Design the lower housing of a side-brush gearbox for a floor robot, 200,000 a year. Datum is the brush's axis at the underside of the gearbox lid, x along the train; depths go down.

The output gear and two compound gears sit at x = 0, 12.5 and 25, each 19.7 mm across, and the motor's pinion at 37.5. The gears reach down to 8.7, 8.7 and 5.8 mm. The compound gears turn on 2 mm pins whose lower ends are at 10.5 mm. The first pin pushes the housing with about 11 N in a jam.

The output shaft runs in a 6 × 10 × 6 mm bronze bush between 9 and 15 mm deep, and drops through a round-ended opening about 25 mm wide in the robot's floor. Beyond x = 25 that floor lies at 14.2 mm. The lid's 2.2 mm screws are at (23, ±13.4) and reach 5 mm down. Hair and dust come from below.

All gears drop in from above, so a deep tub suits: ABS, 1.5 mm walls, two 12.2 mm radii joined by straight sides. It leaves about 0.7 mm round the gears and is narrower than the floor's opening. Everything draws along one axis, so a two-plate mould does it.

The tub is 10.5 mm deep, but the bush needs 6 mm of length. A nose of 12.8 mm diameter carries it down to 15 mm. The bush's seat has a tapered mouth and a straight 2.8 mm land that grips, so it presses in square.

The pins stand in blind seats, closed below by small bosses against dust. The first seat is 1.5 mm deep; at 11 N that is 11 / (2 × 1.5) = 3.7 MPa. The second gear hangs higher than the first, so a post rises under it to within 0.1 mm and stops its wheel sinking on to the first gear's, which lies 0.3 mm below. Two 4.8 mm bosses outside the gear room take the lid's screws.

CAD program (CadQuery, mm):

```python
"""Brush case. z points up from the underside of the tub's floor; the lid's underside, the brief's datum, is at z = 10.5."""

import math
import cadquery as cq

DRAFT = 1.0  # degrees
ST22 = {"pilot": 1.7, "boss": 4.8}
PIN_TAPER, LAND = 0.02, 2.8  # of core pins and journals, on the diameter; straight length of a seat
GRIP = 0.03
SLIP = 0.03
PINION_TEETH = 12
GEAR_PIN_D = 2
BRUSH_STAGES = [(0.5, PINION_TEETH, 38)] * 3  # 31.8 to 1
BRUSH_CASE_H = 10.5
BRUSH_WALL = 1.5
BRUSH_GEAR_W = 2.6
BRUSH_CASE_R = 12.2
BRUSH_LID_SCREWS = [(23, 13.4), (23, -13.4)]
BRUSH_DOG = {"bush": (10, 6)}


def lean(depth):
    return abs(depth) * math.tan(math.radians(DRAFT))


def rise(z0, z1, r):
    """The tub's outline, of end radius r at z0, extruded to z1 with draft: it narrows toward z1."""
    length = BRUSH_AXES[3][0]
    return (
        cq.Workplane("XY", origin=(length / 2, 0, z0))
        .slot2D(length + 2 * r, 2 * r)
        .extrude(z1 - z0, taper=DRAFT)
    )


def post(points, z0, z1, d):
    """Round posts with draft, from their root at z0 to the diameter d at z1."""
    cone = cq.Solid.makeCone(
        d / 2 + lean(z1 - z0), d / 2, abs(z1 - z0), cq.Vector(0, 0, z0), cq.Vector(0, 0, math.copysign(1, z1 - z0))
    )
    return cq.Workplane("XY").pushPoints(points).eachpoint(lambda loc: cone.moved(loc))


def bore(points, z0, z1, d, lead=0.3, end_d=None):
    """Holes from z0 to z1, with a lead-in at their mouth z0."""
    r = d / 2
    pin = (
        cq.Workplane("XZ")
        .polyline([
            (0, z0),
            (r + lead, z0),
            (r, z0 + math.copysign(lead, z1 - z0)),
            ((end_d or d) / 2, z1),
            (0, z1),
        ])
        .close()
        .revolve(360, (0, 0, 0), (0, 1, 0))
        .val()
    )
    return cq.Workplane("XY").pushPoints(points).eachpoint(lambda loc: pin.moved(loc))


def centres(stage):
    return stage[0] * (stage[1] + stage[2]) / 2


BRUSH_AXES = [(k * centres(BRUSH_STAGES[0]), 0) for k in range(4)]
ORIGIN = [(0, 0)]

BRUSH_LAYERS = [BRUSH_WALL + 0.3 + k * (BRUSH_GEAR_W + 0.3) for k in range(3)]  # undersides of the three wheels
BRUSH_NOSE_Z = BRUSH_WALL - BRUSH_DOG["bush"][1]

# gear tub
case = rise(BRUSH_CASE_H, 0, BRUSH_CASE_R).cut(rise(BRUSH_CASE_H, BRUSH_WALL, BRUSH_CASE_R - BRUSH_WALL))

# lid bosses, with cored holes for thread-forming screws
pilot_end_d = ST22["pilot"] - PIN_TAPER * (BRUSH_CASE_H - 1.4)
case = (
    case.union(post(BRUSH_LID_SCREWS, BRUSH_CASE_H, 0, ST22["boss"]))
    .cut(bore(BRUSH_LID_SCREWS, BRUSH_CASE_H, 1.4, ST22["pilot"], end_d=pilot_end_d))
)

# nose, and blind seats of gear pins
case = (
    case.union(post(ORIGIN, 0.2, BRUSH_NOSE_Z, BRUSH_DOG["bush"][0] + 2.8))
    .union(post([BRUSH_AXES[2]], 1, BRUSH_LAYERS[1] - 0.1, 4.6))
    .union(post(BRUSH_AXES[1:3], BRUSH_WALL, -1.2, 4.6))
    .cut(bore(BRUSH_AXES[1:3], BRUSH_WALL, 0, GEAR_PIN_D + SLIP, lead=0.15))
    .cut(bore([BRUSH_AXES[2]], BRUSH_LAYERS[1] - 0.1, 0, GEAR_PIN_D + SLIP, lead=0.15))
)

# seat of the bush: a drafted mouth, and a straight land that grips
bush_d = BRUSH_DOG["bush"][0]
case = (
    case.cut(bore(ORIGIN, BRUSH_WALL, BRUSH_NOSE_Z, bush_d - GRIP, lead=0.1))
    .cut(bore(ORIGIN, BRUSH_WALL, BRUSH_NOSE_Z + LAND, bush_d + 0.1, end_d=bush_d - GRIP))
)

result = case
```
